- Small rocking lever that carries a needle holder and lifts it 7.8° nose up.
- Datum: pivot axis, a fixed pin of 2.02 mm. The lever works in a fork slot 9.525 wide with a round closed end, centred 11.5 behind the pivot. The slot's roof lies 6.6 above the pivot and ends 19 ahead; it stops the lever at 7.8° nose up and, at the tail, at 10.4° nose down.
- Holder: one M4 screw from above, 27.5 ahead, on a flat at least 8 wide; 50 g.
- A screw point comes down 9.5 ahead and stops 4.0 above the pivot, with up to 15 N. It lands on a separate hard disc, 5 diameter and 4 thick.
- A spring of 4.6 outside diameter pushes down 10.5 behind, 13 N, and needs 3.5 of depth in the lever.
- A second spring, 4.2 outside, surrounds the pin and pushes the lever sideways with 17 N. It needs 3.9 of length.
- Abuse: 50 N down at the holder.
- Room air; 500 a year.

The needle must come back to the same line, so the lever fits its slot closely: 9.425 mm wide, with 0.1 of play that the side spring takes up against one cheek. The pivot hole is 2.05 mm, 0.03 over the pin.

The bar is 7.94 mm high, which puts its top 3.97 above the pivot, where the screw's point stops. The hard disc is pressed into a seat 4 deep and ends level with that top; half the height remains below it. With 50 N on the nose this section sees 900 N mm, about 16 MPa, so aluminium 6061-T6 is ample and keeps the moving end light.

Both ends are round, the rear one to follow the slot. A 5.2 mm pocket, 3.5 deep, holds the tail spring. A 4.6 mm counterbore, 3.8 deep, round the pivot holds the side spring. The M4 thread goes right through the nose. Milled from above, below and the side, then black anodised.

The model, in OpenSCAD:

```openscad
// Tongue. Origin on its pivot.

$fn = 96;

IN = 25.4;
EPS = 0.01;

HOLDER_THREAD = 4;
PIN_PRESS = 0.02;
RUN = 0.03;  // play of running shafts
EDGE = 0.2;  // broken edges
SEAT_DEPTH = 4;
PIVOT_AT = 19.5;
PIVOT_D = 2;
PIVOT_EYE_D = PIVOT_D + PIN_PRESS + RUN;
FORK_W = 3 / 8 * IN;
TONGUE_H = 5 / 16 * IN;
TONGUE_REACH = 27.5;
TONGUE_TAIL = 10.5;
TONGUE_PLAY = 0.1;
LIFT_SEAT_D = 5.2;
LIFT_SEAT_DEPTH = 3.5;
// a spring round the pin holds the tongue's greased flank flat on the far cheek
SIDE_SEAT_D = 4.6;
SIDE_SEAT_DEPTH = 3.8;
THUMB_AT = 29;
LIFT_PAD_D = 5;
TONGUE_W = FORK_W - TONGUE_PLAY;
LIFT_ARM = THUMB_AT - PIVOT_AT;


// A flat-bottomed bore, down from the origin.
module bore(d, depth) {
    translate([0, 0, -depth])
        cylinder(d = d, h = depth + EPS);
}

// A flat-bottomed bore with a lead-in, down from the origin.
module seat(d, depth) {
    bore(d, depth);
    translate([0, 0, -EDGE])
        cylinder(r1 = d / 2, r2 = d / 2 + EDGE + EPS, h = EDGE + EPS);
}

// A bar with round ends and broken edges.
module blank() {
    hull()
        for (x = [-TONGUE_TAIL, TONGUE_REACH])
            translate([x, 0, 0]) {
                cylinder(d = TONGUE_W, h = TONGUE_H - 2 * EDGE, center = true);
                cylinder(d = TONGUE_W - 2 * EDGE, h = TONGUE_H, center = true);
            }
}

module tongue() {
    difference() {
        blank();

        translate([0, -TONGUE_W / 2, 0])
            rotate([90, 0, 0]) {
                bore(PIVOT_EYE_D, TONGUE_W + EPS);
                bore(SIDE_SEAT_D, SIDE_SEAT_DEPTH);
            }

        // M4 seat for the needle holder, which is sold separately
        translate([TONGUE_REACH, 0, TONGUE_H / 2])
            seat(HOLDER_THREAD, TONGUE_H + EPS);

        translate([-TONGUE_TAIL, 0, TONGUE_H / 2])
            bore(LIFT_SEAT_D, LIFT_SEAT_DEPTH);

        // seat for the lift pad
        translate([LIFT_ARM, 0, TONGUE_H / 2])
            seat(LIFT_PAD_D, SEAT_DEPTH);
    }
}

tongue();
```
